Two coloured cheeks give a robot character's face some life. Design one piece that serves on both sides; the two may point in opposite directions.

- Shape: a plump drop, rounded at one end and tapering at the other.
- It sits on a ball-shaped head of 132 mm radius with a 2.8 mm wall.
- The head has two parallel 4.3 mm holes for it, 4 mm above and below the cheek's centre and square to the surface there.
- Keep within 18 mm of that centre, as eye and mouth are close.
- Its angle must be fixed by the fit, not by the fitter's eye.
- It is out in sun and rain, and gets touched.

The robots need 200 a year.

This is a small, doubly curved piece in modest numbers, so it is printed in PA12 and painted green, with no tool to pay for.

The drop is half of a turned shape, with an 11 mm radius at its round end. Its axis is sunk 5 mm below the head's surface, so only a low cap shows: about 24 mm long, 20 mm wide and 6 mm high. That keeps it within the space and leaves no tall edge to knock.

Two 4 mm pegs, 8 mm apart, fix both place and angle. They are 3 mm long, with 0.3 mm of play in the holes, and glue holds the piece. Turned end for end it fits the same holes, so one shape does both cheeks.

The back is hollowed across its width to the head's radius. Along its length it is straight, so the glue has to fill up to 0.7 mm at the two ends.

The model, in CadQuery:

```python
"""Cheek."""

import math
import cadquery as cq

HEAD_R = 132
CHEEK_R, CHEEK_POINT, CHEEK_SUNK = 11, 19, 5
PEG_D = 4
PEG_L = 3
CHEEK_PEG = 4


def make_cheek():
    """A drop that points to +x."""
    middle = -2.5

    def on_arc(degrees):
        a = math.radians(degrees)
        return (middle + CHEEK_R * math.cos(a), CHEEK_R * math.sin(a))

    drop = (
        cq.Workplane("XY", origin=(0, 0, -CHEEK_SUNK))
        .moveTo(middle - CHEEK_R, 0)
        .threePointArc(on_arc(130), on_arc(80))
        .tangentArcPoint((middle + CHEEK_POINT, 0), relative=False)
        .close()
        .revolve(180, (0, 0), (1, 0))
    )
    head = (
        cq.Workplane("YZ", origin=(0, 0, -HEAD_R))
        .circle(HEAD_R + 0.1)
        .extrude(CHEEK_R + CHEEK_POINT, both=True)
    )
    pegs = (
        cq.Workplane("XY", origin=(0, 0, 1))
        .pushPoints([(CHEEK_PEG, 0), (-CHEEK_PEG, 0)])
        .circle(PEG_D / 2)
        .extrude(-(PEG_L + 1))
    )
    return drop.cut(head).union(pegs)


result = make_cheek()
```
